This tray joins a petrol-fired fogger and its fuel tank to a tilting cradle. Datum: the tilt axis, x forward, y left, z up.

- Rests on the cradle's floor at z −20, which reaches to x ±40. Four M5 threads at x ±26, y −88 and 14.
- Cradle walls: inner faces at y ±118.5. On the axis an 18 mm nut and its stud stand 9 mm in from each.
- Engine feet, M5: x −135 and 68, y −68 and −12. The long barrel presses the front pair down with 130 N and lifts the rear pair with 45 N. Jolts treble both.
- Tank feet, M5: x −102 and 78, y 44 and 100. The tank is a steel tube 89 mm across with a 1 mm wall. Its axis lies at y 72, z 38, and it runs from x −203 to 143.
- A fuel regulator stands at (−244, 44), with its hose below.
- A 16 mm panel socket faces down at (0, 24).
- Small units, two M4 threads each. On the floor: regulator, x −244, y 32 and 56; petrol valve, x −210 and −196, y 0. Under it: air pump, x −196, y −64 and −24; petrol pump, x −180, y 38 and 78; disinfectant valve, x 90, y −91 and −77.
- Leads go down at (−125, 16) and (62, 16), in grommets for 20 mm holes. A 10 mm hose passes at (−172, −92), in one for a 16 mm hole.
- Hot engine, petrol and disinfectant nearby. Build 100 a year.

The feet lie far outside the cradle, so the tray must be stiff as a beam. I fold 2 mm stainless steel 304 into a channel, with its right side 45 mm high and its left side 35 mm. It stands heat and petrol, and needs no paint.

As a channel its section modulus is about 1,730 mm³. The rear feet lift, so the screws at x −26 hold the tray there, not the cradle's edge. At these screws the feet give 3 × 45 × 109 / 1,730 = 8.5 MPa.

The floor runs from x −215 to 100, and the sides stand at y −108 and 117. The left side would run through the pivot's nut, and the right one would pass it by only 1.5 mm, so both are notched 26 mm wide there. The notch lies over the cradle's floor, which carries the tray at that place.

The left side is lower because of the petrol tank. At 45 mm its upper edge would pass the tank by only 0.4 mm. Folding can use that up, and the shaking edge would then wear through the tank's 1 mm wall. At 35 mm, with its top at z 15, it leaves 4.3 mm.

A tongue 40 mm wide reaches back for the regulator, so the whole tray need not be longer. The sides' ends are cut at a slope. The small holes are drilled after folding, so that bending does not shift them.

The model, in FreeCAD:

```python
"""Pan."""

import FreeCAD as App
import Part
from FreeCAD import Vector

CLEAR = {3: 3.4, 4: 4.5, 5: 5.5, 6: 6.6, 8: 9, 10: 11}  # clearance holes


def grid(xs, ys):
    return [(x, y) for x in xs for y in ys]


def shifted(spots, by):
    return [(x + by[0], y + by[1]) for x, y in spots]


def about(half, middle=0):
    return (middle - half, middle + half)


CRADLE_FLOOR = -20
BARREL_Y = -40
PAN_X, PAN_Y, PAN_T, PAN_H = (-215, 100), (-108, 117), 2, 45
PAN_LEFT_H = 35  # the left side is lower, to clear the petrol tank
PAN_TOP = CRADLE_FLOOR + PAN_T
PAN_SCREWS = grid((-26, 26), (-88, 14))
CONNECTOR_AT, PAN_GROMMETS = (0, 24), grid((-125, 62), (16,))  # under the pitch axis; the leads that go down through the pan
DRUM = (-150, 255)
RIB_T = 3
INTAKE_COLLAR = 42
PLUG_AT = -172
FOOT_SCREW = 18
SADDLE_AT = 50
PETROL_AT = (72, 38)
PETROL_SADDLES = (-120, 60)
SADDLE_SCREWS = 28
COMPRESSOR_AT, FUEL_VALVE_AT, SOLUTION_VALVE_AT = (-196, -44), (-203, 0), (101, -84)
SOLUTION_SCREWS = grid((-11,), (-7, 7))
FUEL_PUMP_AT = (-180, 58)
FUEL_PUMP_SCREWS = grid((0,), about(20))
REGULATOR_AT = (-244, 44)
REGULATOR_SCREWS = grid((0,), about(12))
PAN_TONGUE = 20
TAP_REACH = (31, 68)
TAP_AT = (PLUG_AT, BARREL_Y - INTAKE_COLLAR / 2 - TAP_REACH[0])


def block(xs, ys, zs, radius=0, along=Vector(0, 0, 1)):
    """A box between limits. A radius rounds its four edges that run along a direction."""
    box = Part.makeBox(xs[1] - xs[0], ys[1] - ys[0], zs[1] - zs[0], Vector(xs[0], ys[0], zs[0]))
    if radius:
        edges = [e for e in box.Edges if abs(e.tangentAt(e.FirstParameter).dot(along)) > 0.99]
        box = box.makeFillet(radius, edges)
    return box


def wedge(points, half):
    """A prism through (x, z) points, to half on both sides of the XZ plane."""
    corners = [Vector(x, -half, z) for x, z in points]
    return Part.Face(Part.makePolygon(corners + corners[:1])).extrude(Vector(0, 2 * half, 0))


def holes(d, spots, reach=40):
    """Cylinders for upright holes, to reach on both sides of the XY plane."""
    return [Part.makeCylinder(d / 2, 2 * reach, Vector(x, y, -reach)) for x, y in spots]


ENGINE_SCREWS = grid((DRUM[0] - RIB_T + FOOT_SCREW, SADDLE_AT + FOOT_SCREW), about(SADDLE_SCREWS, BARREL_Y))
PETROL_SCREWS = grid([x + FOOT_SCREW for x in PETROL_SADDLES], about(SADDLE_SCREWS, PETROL_AT[0]))
SERVICE_SCREWS = grid((COMPRESSOR_AT[0],), about(20, COMPRESSOR_AT[1])) + shifted(SOLUTION_SCREWS, SOLUTION_VALVE_AT) + shifted(FUEL_PUMP_SCREWS, FUEL_PUMP_AT)
FUEL_SCREWS = grid(about(7, FUEL_VALVE_AT[0]), (FUEL_VALVE_AT[1],)) + shifted(REGULATOR_SCREWS, REGULATOR_AT)

(rear, front), (right, left), top = PAN_X, PAN_Y, CRADLE_FLOOR + PAN_H

# the bent sheet
pan = block(PAN_X, PAN_Y, (CRADLE_FLOOR, top))
bends = [e for e in pan.Edges if e.BoundBox.XLength > 1 and e.BoundBox.ZMax < CRADLE_FLOOR + 0.01]
pan = pan.makeFillet(2 * PAN_T, bends)
pan = pan.cut([
    block((rear - 1, front + 1), (right + PAN_T, left - PAN_T), (PAN_TOP, top + 10), PAN_T, Vector(1, 0, 0)),
    block((rear - 1, front + 1), (left - PAN_T - 1, left + 1), (CRADLE_FLOOR + PAN_LEFT_H, top + 1)),
])

pan = pan.cut([
    wedge([(rear, top), (rear, top - 26), (rear + 22, top)], left + 1),
    wedge([(front, top), (front, top - 31), (front - 55, top)], left + 1),
    block(about(13), about(left + 1), (-11, top + 10), 5, Vector(0, 1, 0)),  # clears the trunnions' nuts
])
tongue = block((REGULATOR_AT[0] - PAN_TONGUE, rear + 10), about(PAN_TONGUE, REGULATOR_AT[1]), (CRADLE_FLOOR, PAN_TOP), 6)
pan = pan.fuse(tongue).removeSplitter()
pan = pan.cut(
    holes(CLEAR[5], PAN_SCREWS + ENGINE_SCREWS + PETROL_SCREWS)
    + holes(CLEAR[4], SERVICE_SCREWS + FUEL_SCREWS)
    + holes(20, PAN_GROMMETS)
    + holes(16.2, [CONNECTOR_AT])
    + holes(16, [TAP_AT])
    + holes(10, [REGULATOR_AT])
)

result = pan
Part.show(result)
```
